We need the front and sides of a rack power strip's case, 610 mm long. Measure from the inlet end, the front face and the centreline.

- Five outlet blocks, centred at 145.5 mm and every 101.6 mm after. Shell 71.2 x 32.6 mm, 72.08 x 33.28 mm over its crush ribs, flange 74 x 35 mm. Its inlet-end corners are cut, the others full; it must enter one way only. Its snaps take a panel 1.54 to 1.82 mm thick.
- Inlet at 32.5 mm: opening 20 x 27.5 mm, panel 1.5 mm.
- Clinched M4 earth stud at 60 mm: 4.0 mm hole, bare contact.
- Rear cover, nested inside: 606.3 mm long, 41.04 mm over its side pads, which should be tight, and 42.1 mm high. M3 countersunk screws enter its ends 35.5 mm behind the front.
- M4 bracket screws through both sides, 19.5 mm from each end and 27.5 mm back.

Each block brings 50 N pull and 60 N push. Hands hold the edges: radius 0.2 mm or more. The piece is too long to tumble. Make 20,000 a year.

The two panel thicknesses settle the sheet: 1.5 mm DC01 steel, powder coated for the blocks and masked round the inlet. The case is 44 mm wide and 44 mm deep. That leaves 41 mm inside, or 40.86 mm coated, so the cover's pads are tight.

The block windows are 72 x 33.2 mm, which leaves room for paint and lets the crush ribs bite. Their 3.5 mm cut corners stop a reversed block. The window edges lie only 5.4 mm from the case's sides, too near for a press brake, so a progressive die pierces the blank and wipes it to a U. The ends are then folded up between the sides, with 0.3 mm seams.

Rim and corner edges are coined to 0.25 mm radius; the bracket holes and the small bend reliefs at the front corners stay sharp. The end holes are 4.1 mm, countersunk to 6.3 mm, which leaves a 0.4 mm land. The stud's hole stays plain and square-edged for clinching. The stud goes in before the sheet is coated, with its thread masked, so its contact stays bare. The bracket holes are 5 mm, for clearance round M4.

The part in FreeCAD (millimetres):

```python
"""Front channel. x is measured from the middle of its length, with the inlet end at -305; z runs back from the front face."""

import FreeCAD as App
import Part
from FreeCAD import Vector

LENGTH, WIDTH, DEPTH = 610, 44, 44
SHEET, BEND_R = 1.5, 1
FOLD = SHEET + BEND_R
SEAM = 0.3  # between an end and the sides
EDGE_BREAK = 0.25  # radius on the cut edges of the channel's rim and corners, which a hand meets
SCREW_Y = 35.5
SCREW_SINK, SCREW_HOLE = 6.3, 4.1  # its countersink leaves a land in the sheet
BRACKET_X, BRACKET_Y, BRACKET_HOLE = LENGTH / 2 - 19.5, 27.5, 5  # for the M4 screws of rack brackets
INLET_X, STUD_X = 32.5 - LENGTH / 2, 60 - LENGTH / 2
BLOCK_PITCH, OUTLET_PITCH = 101.6, 23.6
BLOCKS = [145.5 - LENGTH / 2 + i * BLOCK_PITCH for i in range(5)]
GROOVE = (22, 30.6, 6.2, 4)  # takes the shroud of a sheet E plug
CUP_WALL = 1
SHELL_L, SHELL_W = 2 * OUTLET_PITCH + GROOVE[0] + 2 * CUP_WALL, GROOVE[1] + 2 * CUP_WALL
WINDOW_L, WINDOW_W = SHELL_L + 0.8, SHELL_W + 0.6  # with room for the coat
WINDOW_KEY = 3.5
INLET_WINDOW = (20, 27.5)
STUD_D = 4


def block(along, across, height, z=0):
    """A box centred on the z axis, standing on z."""
    return Part.makeBox(along, across, height, Vector(-along / 2, -across / 2, z))


def uprights(plate):
    """The edges that run through the thickness of a sheet-thick plate."""
    return [e for e in plate.Edges if abs(e.CenterOfMass.z - SHEET / 2) < 1e-6]


def keyed(along, across, cut, radius):
    """The solid that cuts a block's window, its two cut corners towards the inlet end."""
    plate = block(along, across, SHEET)
    plate = plate.makeChamfer(cut, [e for e in uprights(plate) if e.CenterOfMass.x < 0])
    return plate.makeFillet(radius, [e for e in uprights(plate) if e.CenterOfMass.x > 0])


def trough(run, width, height, radius):
    """A block along x with its two long lower edges rounded."""
    body = block(run, width, height)
    lower = [
        e for e in body.Edges if abs(e.CenterOfMass.z) < 1e-6 and abs(e.CenterOfMass.y) > 1e-6
    ]
    return body.makeFillet(radius, lower)


def folded_u(run, width, height):
    inside = trough(run, width - 2 * SHEET, height, BEND_R)
    return trough(run, width, height, FOLD).cut(inside.translated(Vector(0, 0, SHEET)))


def tray(length, width, side, end):
    """Sheet folded up on four edges; the ends stand between the sides."""
    along = folded_u(length - 2 * FOLD, width, side)
    across = folded_u(width - 2 * FOLD, length, end).rotated(Vector(), Vector(0, 0, 1), 90)
    wall = block(length, SHEET, side - FOLD, FOLD)
    sides = [wall.translated(Vector(0, s * (width - SHEET) / 2, 0)) for s in (-1, 1)]
    wall = block(SHEET, width - 2 * (SHEET + SEAM), end - FOLD, FOLD)
    ends = [wall.translated(Vector(s * (length - SHEET) / 2, 0, 0)) for s in (-1, 1)]
    return along.multiFuse([across] + sides + ends).removeSplitter()


channel = tray(LENGTH, WIDTH, DEPTH, DEPTH)
channel = channel.makeFillet(
    EDGE_BREAK, [e for e in channel.Edges if e.CenterOfMass.z > FOLD + SHEET]
)

window = keyed(WINDOW_L, WINDOW_W, WINDOW_KEY, BEND_R)
for x in BLOCKS:
    channel = channel.cut(window.translated(Vector(x, 0, 0)))

# for an IEC 60320 C14 snap-in inlet; its rim is masked, to stay 1.5 thick
inlet = block(*INLET_WINDOW, SHEET)
inlet = inlet.makeFillet(BEND_R, uprights(inlet))
channel = channel.cut(inlet.translated(Vector(INLET_X, 0, 0)))

# plain and square-edged, for a self-clinching stud
channel = channel.cut(Part.makeCylinder(STUD_D / 2, SHEET, Vector(STUD_X, 0, 0)))

for x, inward in ((-LENGTH / 2, Vector(1, 0, 0)), (LENGTH / 2, Vector(-1, 0, 0))):
    centre = Vector(x, 0, SCREW_Y)
    channel = channel.cut(Part.makeCylinder(SCREW_HOLE / 2, SHEET, centre, inward))
    # 90 degree countersink
    channel = channel.cut(Part.makeCone(SCREW_SINK / 2, 0, SCREW_SINK / 2, centre, inward))

for x in (-BRACKET_X, BRACKET_X):
    channel = channel.cut(
        Part.makeCylinder(
            BRACKET_HOLE / 2, 2 * WIDTH, Vector(x, -WIDTH, BRACKET_Y), Vector(0, 1, 0)
        )
    )

result = channel
Part.show(result)
```
